The power button on a prosthetic forearm needs a surround that keeps the cap in and sets its play.

All heights are from the face of the small round circuit board, 16.4 mm in diameter, which seats against your part. On it stands a sealed switch 0.8 mm high. The moving cap is 12 mm in diameter and 0.8 thick, bonded on a clear disc of 14.6 × 1 mm, and its stem ends 1.5 mm below the disc's upper face. We want 0.2 mm between stem and switch. A foam ring, 14.8 mm outside, pushes the disc outward. Light from the disc's rim must show round the cap.

The printed forearm has a 16.6 mm hole, which opens to 18.6 mm at a step 1.3 mm above the board. Printed faces are too coarse to set the play. Thumb presses, sweat and knocks against tables are the duty. We build 100 arms a year.

The play depends on one length: from the board's seat to the underside of the lip that stops the disc. It is 0.8 + 0.2 + 1.5 = 2.5 mm. Both faces are turned on this part, so no printed surface enters the sum.

The lip is 0.6 mm thick with a 13.2 mm bore. It overlaps the disc by 0.7 mm, and leaves a ring 0.6 mm wide round the cap where the light shows. Below it, a 15 mm bore clears the disc and the foam.

Outside, an 18 mm flange rests on the forearm's step. A 16.4 mm skirt, 1.3 mm long, enters the hole with 0.1 mm a side, and its end carries the board. A 0.3 mm chamfer leads it in, and a 1 mm chamfer on the front takes the edge off for sleeves and knocks. The foam and every thumb press push the board away from the skirt, so it is glued there. Both are then glued into the forearm, as the skirt sits loosely in its hole.

It is turned from stainless bar. The grade chosen so far, 303, cuts freely and stands the wear, but its sulphur lets salt sweat pit it. It must be changed to 316L before the part is made.

CAD program (OpenSCAD, mm):

```openscad
// Button bezel. Z = 0 is the flange's underside, 1.3 mm above the board's face; +Z points out of the forearm.

$fn = 96;

LEAD_IN = 0.3;
BEZEL = 18;
BEZEL_H = 1.8;
BEZEL_BORE = 13.2;
BEZEL_CHAMFER = 1;
SKIRT = 16.4;
SKIRT_BORE = 15;
BUTTON_STEM = [2, 1.5];
LIGHT_TOP = 1.2;
TACT = [5.2, 0.8];
BUTTON_PLAY = 0.2;
SKIRT_L = BUTTON_STEM[1] + BUTTON_PLAY + TACT[1] - LIGHT_TOP;

module bezel() {
    rotate_extrude()
        polygon([
            [SKIRT_BORE / 2, -SKIRT_L],
            [SKIRT / 2 - LEAD_IN, -SKIRT_L],
            [SKIRT / 2, -SKIRT_L + LEAD_IN],
            [SKIRT / 2, 0],
            [BEZEL / 2, 0],
            [BEZEL / 2, BEZEL_H - BEZEL_CHAMFER],
            [BEZEL / 2 - BEZEL_CHAMFER, BEZEL_H],
            [BEZEL_BORE / 2, BEZEL_H],
            [BEZEL_BORE / 2, LIGHT_TOP],
            [SKIRT_BORE / 2, LIGHT_TOP]
        ]);
}

bezel();
```
